- Top layer of a quadcopter's arm clamp, and the mount for its flight controller.
- Lies flat on four arm roots. Datum: craft centre, y aft.
- Standoffs, 5 mm in diameter, stand on it at (±17.75, ±30), with M3 screws from below.
- Bought M3 press nuts with 4.2 mm shanks sit at (±15.25, ±15.25). They clamp the arms and carry the board.
- Smaller boards, with M2 holes on a 20 mm square, must also fit.
- A 20 mm battery strap crosses over it at y = 0, under the board, and turns down at x = ±20.
- Camera plates stand on the arms at x = ±10.9 to ±12.9, reaching aft to y = -26. Keep clear.
- Live solder lands hang 3.7 mm above it.
- Each motor lifts its arm with 8.5 N, 90 mm from the centre.
- Yearly need: 1,000.

With live lands only 3.7 mm above, an insulating sheet is the safe choice: phenolic laminate, 1.5 mm thick, routed.

The plate is widest, 44.4 mm, at the standoffs, where it closes the clamp over the arms. Between y = -10 and 10 it narrows to 30 mm, so the strap can lie over it and turn down inside the frame's 40 mm waist. A window of 13 × 28 mm takes out material in the middle that no screw uses.

The press nuts get 4.2 mm holes. With the nuts fixed here, the arms stay clamped when the board is lifted off. Four 2.2 mm holes on the 20 mm square take the smaller boards, 2.4 mm clear of the window. Their screws leave at most 18 mm for the strap, which must then fold.

At the front the plate is cut back to y = -25.3 between x = ±13.2, which clears the camera plates by 0.3 mm at the side, 0.7 mm behind and about 0.1 mm at the rounded corners. Two 2 mm holes lie near the tail.

CAD program (FreeCAD, mm):

```python
"""Controller bracket."""

import math

import FreeCAD as App
import Part
from FreeCAD import Vector

BRACKET_T = 1.5
POST_X = 17.75
POST_Y = 30
STACK, MINI_STACK = 30.5, 20  # standard hole squares of flight controllers
M3_HOLE = 3.2
M2_HOLE = 2.2
PRESS_NUT_HOLE = 4.2
TAIL_Y = 38.5
TAIL_HOLE, TAIL_HOLE_AT = 2, (11.5, 28.5)
BRACKET_HALF = [(13.2, -25.3, 1.3), (13.2, -34.5, 4), (22.2, -34.5, 4.2), (22.2, -27.5, 2.5), (17.5, -22.5, 4), (19.2, -17.5, 4), (19.2, -12.5, 2.5), (15, -10, 2),
                (15, 10, 2), (19.2, 12.5, 2.5), (19.2, 17.5, 4), (17.5, 22.5, 4), (22.2, 27.5, 2.5), (22.2, 33, 3), (11.5, TAIL_Y, 4)]
BRACKET_WINDOW = (13, 28)
ROTORS = {  # side, end, hand (1: anticlockwise from above), angle of the first blade
    "front left": (1, -1, -1, -19), "front right": (-1, -1, 1, -45), "rear right": (-1, 1, -1, 39), "rear left": (1, 1, 1, 12)}
QUADRANTS = [(side, end) for side, end, _, _ in ROTORS.values()]
POSTS = [(side * POST_X, end * POST_Y) for side, end in QUADRANTS]
STACK_HOLES = [(side * STACK / 2, end * STACK / 2) for side, end in QUADRANTS]
MINI_STACK_HOLES = [(side * MINI_STACK / 2, end * MINI_STACK / 2) for side, end in QUADRANTS]


def rounded(corners):
    """A face through (x, y, radius) corners."""
    points = [Vector(x, y, 0) for x, y, _ in corners]
    arcs = []
    for i, (_, _, radius) in enumerate(corners):
        corner = points[i]
        back = (points[i - 1] - corner).normalize()
        ahead = (points[(i + 1) % len(points)] - corner).normalize()
        inward = (back + ahead).normalize()
        half_angle = back.getAngle(ahead) / 2
        setback = radius / math.tan(half_angle)
        start = corner + back * setback
        middle = corner + inward * (radius / math.sin(half_angle) - radius)
        end = corner + ahead * setback
        arcs.append((start, middle, end))
    edges = []
    for i, (start, middle, end) in enumerate(arcs):
        edges.append(Part.LineSegment(arcs[i - 1][2], start).toShape())
        edges.append(Part.Arc(start, middle, end).toShape())
    return Part.Face(Part.Wire(edges))


def both_sides(half):
    return half + [(-x, *rest) for x, *rest in reversed(half)]


def pair(x, y):
    return (x, y), (-x, y)


def holes(places, diameter):
    return [Part.makeCylinder(diameter / 2, BRACKET_T + 2, Vector(x, y, -1)) for x, y in places]


plate = rounded(both_sides(BRACKET_HALF)).extrude(Vector(0, 0, BRACKET_T))

width, length = BRACKET_WINDOW
window = rounded(both_sides([(width / 2, -length / 2, 3), (width / 2, length / 2, 3)]))
plate = plate.cut(window.extrude(Vector(0, 0, BRACKET_T)))

plate = plate.cut(
    holes(POSTS, M3_HOLE)
    + holes(STACK_HOLES, PRESS_NUT_HOLE)
    + holes(MINI_STACK_HOLES, M2_HOLE)
    + holes(pair(*TAIL_HOLE_AT), TAIL_HOLE)
)

result = plate
Part.show(result)
```
